This part holds the rotor spindle of a vacuum centrifuge in the floor of its bowl.

Datum: bowl floor, on the spindle axis, up positive.

- Bowl floor: 80 mm bore through it, four M4 threads on a 48 mm radius. The bowl is 103 mm in radius at the floor and 108 mm at the rim, 90 mm up, with an 18 mm corner fillet.
- Spindle: 10 mm, in two sealed 6000 bearings (26 × 10 × 8) side by side. The lower one's underside is at -10, where a coupling hub meets its inner ring. The hub is 14 mm across down to -14 and 24 mm below that.
- The coupling turns in the bore below. That room must be pumped out with the bowl, yet 80 mL spilt in the bowl must not enter it.
- The rotor's hub begins at +24.
- Loads: magnets pull the spindle down with 100 N at most; a missing tube pulls sideways with 7 N at 1,650 rpm.
- Water and ethanol vapour.
- 300 a year.

Spindle alignment and a spill of 80 mL decide this part. It is a flanged disc turned from 6061-T6 bar, with pilot and bearing bore both true to one axis.

A 79.94 mm pilot centres it in the 80 mm bore. The 26 mm bearing bore ends in a shoulder at -10, which takes the magnets' pull directly. A groove above the upper bearing takes a 26 mm circlip. Bosses 36 mm across carry the bearings beyond the plate on both sides, so the rest can stay thinner.

The flange is 110 mm across and 5 mm high. Two 4.5 mm vents open on its top face, and the bowl around it holds about 93 mL up to that level, so the spill stays below them. A groove in the pilot takes a 76 × 2 O-ring with 1.5 mm of room, a squeeze of 25%, and shuts the gap round the pilot to liquid.

The model, in CadQuery:

```python
"""Bearing plate."""

import cadquery as cq

HUB_BORE = 80
BEARING_Z = -10
BEARING_W = 8

PLATE_SCREWS = (48, 45, 360, 4)  # radius, start angle, angle, count


def turned(*profile):
    """Body of revolution from (r, z) corners."""
    return cq.Workplane("XZ").polyline(profile).close().revolve(360, (0, 0, 0), (0, 1, 0))


def ring(d, bore, z0, z1):
    return cq.Workplane("XY", origin=(0, 0, z0)).circle(d / 2).circle(bore / 2).extrude(z1 - z0)


PILOT, BEARING_TOP, CLIP_GROOVE = HUB_BORE / 2 - 0.03, BEARING_Z + 2 * BEARING_W, (27.2, 1.3)  # for a DIN 472 circlip
PLATE_UNDER, PLATE_OVER = [(18, -12), (18, -7), (PILOT, -7), (PILOT, 0), (55, 0)], [(18, 10), (18, 5), (55, 5)]
PLATE_BORE = [(13, 10), (13, BEARING_Z), (11, BEARING_Z), (11, -12)]  # seat for two 6000 bearings
PLATE_VENTS = (28, 0, 360, 2)  # the room below is pumped out through these; the rotor roofs them, and a whole load of 80 ml spilt stays below them
PILOT_GROOVE, PILOT_GROOVE_Z = (77, 2.8), -5  # for a 76 x 2 O-ring, which keeps spills out of that room

plate = (
    turned(*PLATE_UNDER, *PLATE_OVER[::-1], *PLATE_BORE)
    .cut(ring(CLIP_GROOVE[0], 20, BEARING_TOP, BEARING_TOP + CLIP_GROOVE[1]))
    .cut(ring(HUB_BORE, PILOT_GROOVE[0], PILOT_GROOVE_Z, PILOT_GROOVE_Z + PILOT_GROOVE[1]))
    .copyWorkplane(cq.Workplane("XY", origin=(0, 0, 5)))
    .polarArray(*PLATE_SCREWS)
    .hole(4.5, 12)
    .copyWorkplane(cq.Workplane("XY", origin=(0, 0, 5)))
    .polarArray(*PLATE_VENTS)
    .hole(4.5, 12)
)

result = plate
```
